A dispenser needs a hood over its drives and wiring, lowered on from above with these parts in place. Datum: deck top, mid-plane, level with the side lugs' screws; x right, y back, z up.

- Lugs tapped M3 at z = 7.5: faces at x = ±163.3, y = 0, and at y = 144.3, x = ±55.
- The front wall fits between y = -35 and -27.7 up to z = 3, and between -35 and -25.5 above. Through it pass the pump's neck (x -112 to -68, z 27 to 114), the carrier's tail (x -44 to 148, z 4 to 14.5) and a sliding guard: top at z = 123.5, x -126 to -10, left leg 61 deep, leaning out 3°.
- The guard's guide hangs at z = 128.5 from screws at x = -80 and -30, y = -14.5 and 120.5.
- Keypad: 102 x 162, 1.05 thick, rising rearward at 24°, lower edge centred on (101.5, -24.6, 66.3). Behind it, centred, and measured up the slope from its lower edge: board 94 x 153 x 1.6 from 4, display 84 x 65 x 5 from 77, the board's socket at 70.

Wiped with 70% ethanol; 45 N lift per lug; 1,000 yearly.

The hood encloses electrics, so it is moulded in flame-retardant PC-ABS, with 3 mm walls and 1° draft. The openings for pump neck and carrier tail run out through the lower edge, which lets the hood drop over both. The carrier's slot is 16 mm high, 1.5 mm above the tail. The guard's slot leaves 1.5 mm beside it and 3 mm above.

The keypad lies in a recess with a ledge at least 3.6 mm wide all round, so its rim can be sealed against wiping. The recess's sides run vertically, along the mould's pull, although the panel slopes. Here the wall is thickened to 5.4 mm, which keeps 2.75 mm behind the key board; an opening lets the display and the board's socket through.

Four bosses under the roof take the guide's screws. The countersunk holes for the lugs face three ways, so they are drilled after moulding, which saves slides. At 45 N the straight part of a hole sees 45 / (3 x 1.27) = 12 MPa.

CAD program (CadQuery, mm):

```python
"""Hood. The brief's datum lies at (0, 8.5, 83) here, and its guard is called cover."""

from math import cos, radians, sin, tan
import cadquery as cq

WALL, DRAFT = 3, 1
DECK_Z = 83
HOOD_X, HOOD_FRONT, HOOD_REAR, HOOD_Z = 166.5, -22.5, 156, 220
SCOOP_X, SCOOP_R, SHOULDER_Z, SLOPE = 3, 20, 146.5, 24
SLOT_Z, OPENING_X = 99, (-122, -47.5)
LUG_SCREW_Z = 7.5
LUGS = [
    cq.Location((158.3, 8.5, DECK_Z)),
    cq.Location((-158.3, 8.5, DECK_Z), (0, 0, 180)),
    *(cq.Location((x, 147.8, DECK_Z), (0, 0, 90)) for x in (-55, 55)),  # rear pair
]
HOOD_SCREWS = [lug * cq.Location((8, 0, LUG_SCREW_Z), (0, 90, 0)) for lug in LUGS]
PANEL = cq.Location((101.5, HOOD_FRONT, SHOULDER_Z), (SLOPE, 0, 0))
FILM = 0.3
SPACER_T = 0.75
PCB = 1.6
KEY_Z = -FILM - SPACER_T
PAD_X, PAD_Y, WINDOW = 51, (7, 169), (-37, 37, 88, 144)
KEY_SOCKET = (0, 77)
COVER = (-10, -166, 206.5)
COVER_W = 116
COVER_H = 61
COVER_LEAN = 3
GUIDE_TOP = 5
GUIDE_SCREWS = [(x, y) for x in (-70, -20) for y in (160, 295)]


def push_y(corners, y0, y1):
    """Extrudes a front view (x, z) from y0 to y1."""
    return cq.Workplane("XZ", origin=(0, y1, 0)).polyline(corners).close().extrude(y1 - y0)


def hood_body(inset):
    body = (
        cq.Workplane("XY", origin=(0, (HOOD_FRONT + HOOD_REAR) / 2, DECK_Z))
        .rect(2 * (HOOD_X - inset), HOOD_REAR - HOOD_FRONT - 2 * inset)
        .extrude(HOOD_Z - inset - DECK_Z, taper=DRAFT)
    )
    slope = cq.Plane(
        origin=(0, HOOD_FRONT, SHOULDER_Z),
        xDir=(1, 0, 0),
        normal=(0, -cos(radians(SLOPE)), -sin(radians(SLOPE))),
    )
    corner = slope.toWorldCoords((SCOOP_X + 3 - inset, -inset, 0)).toTuple()
    scoop = (
        cq.Workplane(slope)
        .workplane(offset=-250)
        .polyline([(SCOOP_X + 3 - inset, -inset), (200, -inset), (200, 120), (SCOOP_X - 3 - inset, 120)])
        .close()
        .extrude(500)
        .edges(cq.selectors.NearestToPointSelector(corner))
        .fillet(SCOOP_R + inset)
    )
    # the sharp edges, without those of the underside
    return (
        body.cut(scoop)
        .edges("not <Z")
        .edges(-cq.selectors.ParallelDirSelector(slope.zDir))
        .fillet(7 - inset)
    )


def on_panel(x0, x1, y0, y1, r, depth, rise=1):
    """Carries an outline from under the panel's face upward, along the mould's pull."""
    outline = cq.Workplane(origin=((x0 + x1) / 2, (y0 + y1) / 2, 0)).rect(x1 - x0, y1 - y0).val()
    face = cq.Face.makeFromWires(outline)
    face = face.fillet2D(r, face.Vertices()).moved(PANEL * cq.Location((0, 0, -depth)))
    return cq.Solid.extrudeLinear(face, cq.Vector(0, 0, (depth + rise) / cos(radians(SLOPE))))


def hood_skin():
    return (
        hood_body(0)
        # the keypad's rim is sealed onto this ledge
        .cut(on_panel(-PAD_X - 0.2, PAD_X + 0.2, PAD_Y[0] - 0.65, PAD_Y[1] + 0.15, 2, -KEY_Z))
        .cut(on_panel(3.6 - PAD_X, PAD_X - 3.6, PAD_Y[0] + 3, PAD_Y[1] - 4.6, 2, PCB - KEY_Z))
    )


def leg_x(z):
    """The outside of the cover's leg at height z."""
    return -COVER_W + z * tan(radians(COVER_LEAN))


def cover_slot(y0, y1):
    """The hood's opening round the cover."""
    low = -COVER_H - 1.5
    corners = [
        (1.5, 3),
        (leg_x(3) - 1.5, 3),
        (leg_x(low) - 1.5, low),
        (-COVER_W + 10, low),
        (-COVER_W + 10, -4),
        (1.5, -4),
    ]
    return (
        push_y([(COVER[0] + x, COVER[2] + z) for x, z in corners], y0, y1)
        .edges("|Y").edges(">Z").edges("<X").fillet(11)
        .edges("|Y").edges(">X").fillet(1)
        .edges("|Y").edges("<X").fillet(1)
    )


def hood_openings(y0, y1):
    """For pump, carrier and cover."""
    left, right = OPENING_X
    return [
        push_y([(left - 1, DECK_Z), (right + 0.5, DECK_Z), (right - 1, COVER[2]), (left + 0.5, COVER[2])], y0, y1),
        push_y([(right + 2.7, DECK_Z), (155.5, DECK_Z), (155, SLOT_Z), (right + 3, SLOT_Z)], y0, y1),
        cover_slot(y0, y1),
    ]


pad = on_panel(1 - PAD_X, PAD_X - 1, PAD_Y[0] - 1, PAD_Y[1] - 3, 3, 5.4, rise=-1)
hood = (
    hood_skin()
    .cut(hood_body(WALL).cut(pad))
    .cut(on_panel(-43.5, 43.5, KEY_SOCKET[1] - 8, WINDOW[3] + 6.5, 2, 8))
)
for opening in hood_openings(HOOD_FRONT - 1, HOOD_FRONT + 8):
    hood = hood.cut(opening)

boss_z = COVER[2] + GUIDE_TOP
bosses = cq.Workplane("XY", origin=(COVER[0], COVER[1], boss_z)).pushPoints(GUIDE_SCREWS)
hood = hood.union(bosses.circle(6.4 / 2).extrude(HOOD_Z - 2 - boss_z, taper=-DRAFT))
hood = hood.cut(bosses.circle(2.3 / 2).extrude(6.7))

screw = (
    cq.Workplane("XZ")
    .polyline([(0, 1), (0, -4), (1.7, -4), (1.7, -1.66), (4.36, 1)])
    .close()
    .revolve(360, (0, 0, 0), (0, 1, 0))
    .val()
)
for place in HOOD_SCREWS:
    hood = hood.cut(cq.Workplane(obj=screw.moved(place)))

result = hood
```
